A hose housing rides on top of a robot's forearm and can be slid sideways by hand, then clamped. We need the fixed post that guides and holds it.

Datum: the rear of two M10 threads in a flat pad, x forward, z up from the pad. The other thread is at x = 30. The pad runs from x = −100 to 140. Two 25 mm ground bars cross the post at (77, 164) and (165, 145). The housing's base plate passes above them, parallel to the line through their centres and 24 mm from it.

Blocks on the bars, with inner faces 160 mm apart, are stopped by the post. The housing needs at least 130 mm of travel.

It weighs about 8 kg, centred up to 150 mm to one side, and sees 3 g in fast moves. Indoors, 60 a year.

Travel sets the thickness. The blocks are 160 mm apart, so a 20 mm post leaves 140 mm. A flat piece does the whole job: laser-cut from 20 mm 6061-T6, then milled square under the foot, bored for the bars and drilled. A cut edge 0.3 mm out of square over 20 mm would lean the post by 2.5 mm at the bars.

The side load is 8 × 9.81 × 3 = 235 N at 150 mm, or 35 N m. The stem is about 100 mm wide where it leaves the foot, so its modulus is 100 × 20² / 6 = 6,700 mm³ and the stress 5 MPa. Both screws stand behind the stem, so the 30 × 20 mm step carries the same moment to them as torsion. Its shear stress is 35,000 / (0.231 × 30 × 20²) = 13 MPa, the highest in the post, and 6061-T6 yields at about 160 MPa in shear.

The foot is 150 mm long. Its rear part is a step 30 mm high, open above, where both M10 screws can be driven; the stem rises in front of them and widens forward to the bars. The foot's two rear corners are rounded 5 mm, so the flat runs 10 mm behind the rear screw's axis, 2 mm past the edge of the 16 mm head. The 9 mm rounding of the other corners would start 6 mm behind the axis, and the head would overhang it by 2 mm.

The head is tilted 12° to follow the base plate and stays 2 mm below it. An M8 thread enters from the head's front edge, so that a screw can clamp the front bar.

The part in CadQuery (millimetres):

```python
"""Housing post. The brief's datum, the rear M10 thread at the pad's face, is at x = -150, z = 234 here; y = 0 is the middle of the post's thickness."""

import cadquery as cq

LEAD = 0.5
CLEAR = {3: 3.4, 4: 4.5, 5: 5.5, 6: 6.6, 8: 9, 10: 11, 12: 13.5, 16: 17.5, 20: 22, 24: 26}
ARM_PADS = [((-252, -10), (-72, 80), (180, 234)), ((270, 330), (-72, 30), (105, 172)), ((590, 690), (-30, 30), (108, 124))]
PAD_Z = [zs[1] for _, _, zs in ARM_PADS]
HOUSING_AT = (-127, -195, 434)
HOUSING_TILT = 12
SLIDE_BAR = 25
SLIDE_BARS = (60, 150)
SLIDE_DROP = 24
POST_T, POST_FOOT, POST_SCREWS = 20, (-165, -15, 30), (-150, -120)

SLIDE = cq.Location(HOUSING_AT) * cq.Location((0, 0, 0), (0, 1, 0), HOUSING_TILT)


def on_slide(x, z):
    """The (x, z) of a point given in the tilted slide's frame."""
    return (SLIDE * cq.Location((x, 0, z))).toTuple()[0][::2]


POST_BORES = [on_slide(x, -SLIDE_DROP) for x in SLIDE_BARS]

x0, x1, foot = POST_FOOT
head = [on_slide(x, z) for x, z in ((175, -50), (175, -2), (35, -2), (35, -50))]

post = (
    cq.Workplane("XZ")
    .polyline([(x0, PAD_Z[0]), (x1, PAD_Z[0]), *head, (-102, PAD_Z[0] + foot), (x0, PAD_Z[0] + foot)])
    .close()
    .extrude(POST_T / 2, both=True)
)
post = post.edges("|Y and (not <X)").fillet(9)
post = post.edges("|Y and <X").fillet(5)  # the rear screw's whole head lies on the flat

# slide bar seats, each with a lead-in at its mouth
post = (
    post.copyWorkplane(cq.Workplane("ZX", origin=(0, POST_T / 2, 0)))
    .pushPoints([(z, x) for x, z in POST_BORES])
    .cskHole(SLIDE_BAR, SLIDE_BAR + 2 * LEAD, 90)
)

foot_holes = (
    cq.Workplane("XY", origin=(0, 0, PAD_Z[0]))
    .pushPoints([(x, 0) for x in POST_SCREWS])
    .circle(CLEAR[10] / 2)
    .extrude(foot)
)
post = post.cut(foot_holes)

# clamping screw
clamp = (
    cq.Workplane("YZ", origin=(SLIDE_BARS[1] + 15, -HOUSING_AT[1], -SLIDE_DROP))
    .circle(4)
    .extrude(15, both=True)
)
post = post.cut(cq.Workplane(obj=clamp.val().moved(SLIDE)))

result = post
```
